People feed loose film by hand over this pan into a granulator's tower, and will lean or sit on its edge: allow 90 kg, shared by 600 mm of length. x is from the drive's end wall, y from the barrel's axis (minus toward the operator). All supports are level.

- Tower: x 245-530, front at y -95. Its mouth, x 253-522, has a 15 mm deep sill with M6 threads at x 287.5/487.5, y -87.5.
- Two arms from the tower, at x 251 and 330, reach to y -385.
- Two hoops, 50 mm wide, at x 700 and 1,300, flat from y -105 to 105; M6 threads at y -20 and 80.
- End plates: inner faces at x 243 and 1,385, front edge at y -400.
- An upright back plate stands on the pan, nowhere behind y 95.

Film must not catch on the way in. 120 a year.

The edge load sets the thickness. Away from the tower the pan reaches 295 mm past the flat of the hoops. With 883 N on 600 mm of length, 5 mm plate sees 883 x 295 / (600 x 5² / 6) = 104 MPa and sags about 6 mm, if all 600 mm share the bending evenly. At 4 mm it would be 163 MPa and 11 mm.

But the hoops that hold the plate are only 50 mm wide, and the bending crowds in over them. The nearest screws that hold it down sit 85 mm behind a hoop's front edge and 380 mm behind the pan's. For a person right in front of one hoop, the handbook rule for a slab under a local load then gives roughly 2.4 x 85 x (1 - 85 / 380) + 50 = 210 mm of plate to carry it. That is 883 x 295 / (210 x 5² / 6) = 298 MPa at 5 mm, and 465 MPa at 4 mm, where S235 yields at 235. So the pan as drawn, 5 mm of S235, misses the edge load: it can stay bent. It must be made of S420MC, which yields at 420 and takes the same fold. Even then 4 mm is out, and 5 mm sags more than 6 mm. The 5 mm is to be tested in that steel with a person on it, in front of a hoop, and must spring back flat.

It is drawn in S235, laser-cut, with one fold: a 26 mm lip along the front, which keeps film in and stiffens the edge people lean on.

At the back the pan runs on to y 110, behind the back plate, to reach the rear screws. Alone, they would hold it down 185 mm behind the hoops' front edge, against 883 x 295 / 185 = 1.4 kN. The front screws, 85 mm behind that edge, take about 883 x 295 / 85 = 3.1 kN, which an M6 bears.

A notch clears the tower, and a tongue 265 mm wide lies on its sill, so film meets no gap across its path.

CAD program (build123d, mm):

```python
"""Tray pan. A tongue reaches into the tower's mouth and lies on its sill."""

import math
from build123d import *

X, Y, Z = Vector(1, 0, 0), Vector(0, 1, 0), Vector(0, 0, 1)
CUT = Mode.SUBTRACT
CLEAR = {4: 4.5, 5: 5.5, 6: 6.6, 8: 9, 10: 11, 12: 13.5, 16: 17.5, 20: 22}


def both(half, centre=0):
    return (centre - half, centre + half)


def mid(pair):
    return (pair[0] + pair[1]) / 2


def grid(us, vs):
    return [(u, v) for u in us for v in vs]


TOWER_X = (245, 530)
TOWER_WALL = 8
SILL_Y = (-95, -80)
HOOPS_X = (700, 1300)
TRAY_X = (240, 1388)
TRAY_Y = (-400, 110)
TRAY_T = 3
TRAY_FLOOR = 637
TRAY_LIP = 663
PAN_T = 5
TRAY_SCREWS_Y, SILL_SCREWS = (-20, 80), grid(both(100, mid(TOWER_X)), (mid(SILL_Y),))


def outline(points):
    """A face through (u, v) or (u, v, corner radius)."""
    corners = []
    for k, point in enumerate(points):
        here, before, after = (Vector(*p[:2]) for p in (point, points[k - 1], points[(k + 1) % len(points)]))
        if len(point) < 3 or not point[2]:
            corners.append((here, None, here))
            continue
        a, b = (before - here).normalized(), (after - here).normalized()
        half = math.acos(a.dot(b)) / 2
        reach = point[2] / math.tan(half)
        corners.append((here + a * reach, here + (a + b).normalized() * (point[2] / math.sin(half) - point[2]), here + b * reach))
    edges = []
    for (start, crown, end), following in zip(corners, corners[1:] + corners[:1]):
        if crown is not None:
            edges.append(Edge.make_three_point_arc(start, crown, end))
        if (following[0] - end).length > 1e-6:
            edges.append(Edge.make_line(end, following[0]))
    return Face(Wire(edges))


def disc(d, at=(0, 0)):
    return Face(Wire.make_circle(d / 2, Plane(origin=(*at, 0))))


def folded(points, t, r=None):
    """The section of a folded sheet: the points follow one face, the metal lies to their left; r, or a point's third number, is the inside radius."""
    spots = [Vector(*p[:2]) for p in points]
    ways = [(b - a).normalized() for a, b in zip(spots, spots[1:])]
    face, back = [], []
    for k, spot in enumerate(spots):
        come, go = ways[max(k - 1, 0)], ways[min(k, len(ways) - 1)]
        shifted = spot + Z.cross(come + go) * (t / (1 + come.dot(go)))
        inside = points[k][2] if len(points[k]) > 2 else r or t
        radii = (0, 0) if k in (0, len(ways)) else (inside + t, inside) if come.cross(go).Z > 0 else (inside, inside + t)
        face.append((spot.X, spot.Y, radii[0]))
        back.append((shifted.X, shifted.Y, radii[1]))
    return outline(face + back[::-1])


def prism(axis, sketches, span, mode=Mode.ADD):
    """Extrudes along an axis. Sketches lie in (y, z) for "X", (x, z) for "Y" and (x, y) for "Z"; a Plane serves as an axis too."""
    plane, way = (axis, axis.z_dir) if isinstance(axis, Plane) else {"X": (Plane.YZ, X), "Y": (Plane.XZ, Y), "Z": (Plane.XY, Z)}[axis]
    place = Location(way * span[0]) * plane.location
    sketches = sketches if isinstance(sketches, list) else [sketches]
    extrude([sketch.moved(place) for sketch in sketches], amount=span[1] - span[0], dir=way, mode=mode)


def boss(axis, d, span, spots=((0, 0),), mode=Mode.ADD):
    prism(axis, [disc(d, spot) for spot in spots], span, mode)


def drill(axis, d, span, spots=((0, 0),)):
    boss(axis, d, span, spots, CUT)


(left, right), (front, back), (mouth, tip), gap = TOWER_X, TRAY_Y, SILL_Y, 2
tongue = (left + TOWER_WALL + gap, right - TOWER_WALL - gap)
notch = [(TRAY_X[0], mouth - gap), (tongue[0], mouth - gap), (tongue[0], tip), (tongue[1], tip), (tongue[1], mouth - gap), (right + gap, mouth - gap), (right + gap, back), (TRAY_X[0], back)]
with BuildPart() as part:
    prism("X", folded([(front, TRAY_LIP), (front, TRAY_FLOOR), (back, TRAY_FLOOR)], PAN_T), (TRAY_X[0] + TRAY_T, TRAY_X[1] - TRAY_T))
    prism("Z", outline(notch), (TRAY_FLOOR, TRAY_LIP), CUT)
    drill("Z", CLEAR[6], (TRAY_FLOOR, TRAY_LIP), grid(HOOPS_X, TRAY_SCREWS_Y) + SILL_SCREWS)

result = part.part
```
